A micro servo steers a model yacht through a link from its horn to the tiller. Both arms are 2 mm thick with their top faces level, and have 1.6 mm holes 123 mm apart, at a radius of 14 mm on the horn and 15.5 on the tiller. The servo stalls at 0.2 N m and swings 45 degrees each way. The link is fitted from above through deck hatches and kept by push-on sleeves 2.5 mm long under the arms; it works in damp, sometimes salty air, on 60 boats a year.

If the rudder jams, the servo pushes with 200 / 14 = 14 N in the middle and 200 / 9.9 = 20 N at full swing. A straight steel wire of 1.5 mm over 123 mm buckles at about 31 N, so it bows but springs back; 1.2 mm would give way at 13 N. Hard stainless spring wire keeps its shape and resists rust, but salt can stain and pit it in time, above all under the sleeves: after a sail on salt water, wipe it with fresh water and let the hull dry. Once a season, pull off the sleeves, wipe and check the legs, and replace a pitted link.

The ends are simply bent down, which makes the joints without a clevis or a screw. A 1.5 mm leg turns in a 1.6 mm hole with little slop. The bends have a radius of 3 mm and end level with the top of the arms, so only straight wire lies in the holes.

Each leg then runs 5.5 mm down: 2 mm through the arm, a little play, 2.5 mm for the sleeve, and a short end that shows the sleeve is fully on. Both legs point the same way, so the link drops in from above.

CAD program (OpenSCAD, mm):

```openscad
// Pushrod.

$fn = 96;

RUDDER_X = 35;
TILLER_R = 15.5;
HORN_R = 14;
ROD_D = 1.5;
ROD_BEND = 3;
ROD_LEG = 5.5;
RUDDER_SERVO = [158, TILLER_R - HORN_R];
ROD_L = RUDDER_SERVO[0] - RUDDER_X;
eps = 0.01;

module leg() {
    translate([0, 0, -ROD_LEG])
        cylinder(d = ROD_D, h = ROD_LEG + eps);
}

// quarter turn about the y axis, from angle a in the xz plane
module bend(a) {
    rotate([90, 0, 0])
        rotate([0, 0, a])
            rotate_extrude(angle = 90)
                translate([ROD_BEND, 0])
                    circle(d = ROD_D);
}

union() {
    leg();
    translate([ROD_BEND, 0, 0])
        bend(90);
    translate([ROD_BEND - eps, 0, ROD_BEND])
        rotate([0, 90, 0])
            cylinder(d = ROD_D, h = ROD_L - 2 * ROD_BEND + 2 * eps);
    translate([ROD_L - ROD_BEND, 0, 0])
        bend(0);
    translate([ROD_L, 0, 0])
        leg();
}
```
